In a pneumatic swivel drive, this part carries the pinion's motion to two fixed stops. It slides 23.9 mm in an unpressurised 12 mm bore, on two split PTFE rings of 12 × 8.9 × 2.5 mm. The pinion has module 0.8, 19 teeth and a 20° pressure angle, and its axis crosses 10.5 mm above the bore's axis.

The stops face each other 72.9 mm apart. Each has a steel tip 6.8 mm wide and a 2.5 mm plunger at its centre, and braking loads the teeth with about 200 N. Magnetic switches run parallel to the bore, 10 mm to one side and 7 mm below its axis, and are to sense a 5 × 2 mm magnet. During assembly a gauge with two 2 mm pins, 5 mm apart, must hold the part square and in time. The yearly need is 300.

The stops and the stroke fix the length: 72.9 − 23.9 = 49 mm. I turn a round bar to 11.8 mm, so that only the PTFE rings touch the bore, then cut the teeth and harden the part. The 42CrMo4 has to resist tooth wear and repeated blows on its ends.

The teeth lie on a flat 40 mm long, 3.7 mm from the axis. Fourteen gaps cover 35 mm, enough for the stroke with the mesh still engaged at both ends. The ring grooves sit 21.9 mm from the middle, just beyond the flat, where the bar is still round.

A 5.1 mm pocket at mid-length points 35° below the horizontal, straight at the switches. Its floor lies 3.2 mm from the axis, which keeps the whole magnet below the surface. Two gauge holes, 2.5 mm deep, enter one end. Their spacing leaves solid metal at the centre for the plunger.

The model, in CadQuery:

```python
"""Stop rack. Z runs along the bore from the rack's middle, +X points up to the pinion and +Y to the switches' side.

HOUSING_BOTTOM and STOP_Z are heights from the pinion's axis; RACK_X and SWITCH_X are places along that axis.
"""

import math
import cadquery as cq

DRILL_POINT = 140
LEAD = 0.3  # chamfer at both ends of the bar
MODULE = 0.8
TEETH = 19
PRESSURE_ANGLE = 20
PITCH_R = MODULE * TEETH / 2
TOOTH_PITCH = math.pi * MODULE
HOUSING_BOTTOM = -20.5
RACK_X = 21
STOP_Z = -10.5
STOP_BORE = 12
SWITCH_X = 31
SWITCH_DEPTH = 6
RACK_FLAT = 40  # length of the flat that carries the teeth
GUIDE_RING_GROOVE = 1.55
GUIDE_RING_W = 2.5
GUIDE_RING_Z = 21.9
GUIDE_GROOVE_W = GUIDE_RING_W + 0.1
STOP_RACK_D, STOP_RACK_L, STOP_RACK_GAPS = 11.8, 49, 14
GAUGE_PITCH, GAUGE_HOLE_D, GAUGE_HOLE_DEPTH = 5, 2, 2.5  # in the +Z end: a two-pin gauge holds the rack square and in time for the pinion
MAGNET_D = 5
MAGNET_PLAY = 0.1
MAGNET_FLOOR = 3.2
MAGNET_ANGLE = math.atan2(STOP_Z - HOUSING_BOTTOM - SWITCH_DEPTH / 2, SWITCH_X - RACK_X)


def point_length(d):
    return d / 2 / math.tan(math.radians(DRILL_POINT / 2))


def drill(d, depth, top):
    """A drill on the Z axis that enters a face at height top."""
    return (
        cq.Workplane("XZ")
        .polyline([(0, top), (d / 2, top), (d / 2, top - depth), (0, top - depth - point_length(d))])
        .close()
        .revolve(360, (0, 0, 0), (0, 1, 0))
    )


def guide_groove(bore, z):
    """For a guide ring of a rack that runs in this bore."""
    return (
        cq.Workplane("XY", origin=(0, 0, z - GUIDE_GROOVE_W / 2))
        .circle(bore / 2)
        .circle(bore / 2 - GUIDE_RING_GROOVE)
        .extrude(GUIDE_GROOVE_W)
    )


def rack_teeth(offset, gaps):
    """The waste above a flat and its teeth on the +X side of a round rack whose axis lies offset from the pinion's."""
    line, slope = offset - PITCH_R, math.tan(math.radians(PRESSURE_ANGLE))
    root, tip = line - 1.25 * MODULE, line + MODULE
    half = [TOOTH_PITCH / 4 + (x - line) * slope for x in (root, tip)]
    points = [(tip + offset, -RACK_FLAT / 2), (tip, -RACK_FLAT / 2)]
    for i in range(gaps):
        z = (i - (gaps - 1) / 2) * TOOTH_PITCH
        points += [(tip, z - half[1]), (root, z - half[0]), (root, z + half[0]), (tip, z + half[1])]
    points += [(tip, RACK_FLAT / 2), (tip + offset, RACK_FLAT / 2)]
    return cq.Workplane("XZ").polyline(points).close().extrude(offset, both=True)


MAGNET_WAY = cq.Vector(-math.sin(MAGNET_ANGLE), math.cos(MAGNET_ANGLE), 0)

rack = cq.Workplane("XY").cylinder(STOP_RACK_L, STOP_RACK_D / 2).faces("|Z").edges().chamfer(LEAD)

for side in (-1, 1):
    rack = rack.cut(guide_groove(STOP_BORE, side * GUIDE_RING_Z))

rack = rack.cut(rack_teeth(-STOP_Z, STOP_RACK_GAPS))

gauge_drill = drill(GAUGE_HOLE_D, GAUGE_HOLE_DEPTH, STOP_RACK_L / 2)
for y in (-GAUGE_PITCH / 2, GAUGE_PITCH / 2):
    rack = rack.cut(gauge_drill.translate((0, y, 0)))

magnet_bore = (
    cq.Workplane(cq.Plane(origin=MAGNET_WAY * (STOP_BORE / 2), xDir=(0, 0, 1), normal=MAGNET_WAY))
    .circle((MAGNET_D + MAGNET_PLAY) / 2)
    .extrude(-(STOP_BORE / 2 - MAGNET_FLOOR))
)
rack = rack.cut(magnet_bore)

result = rack
```
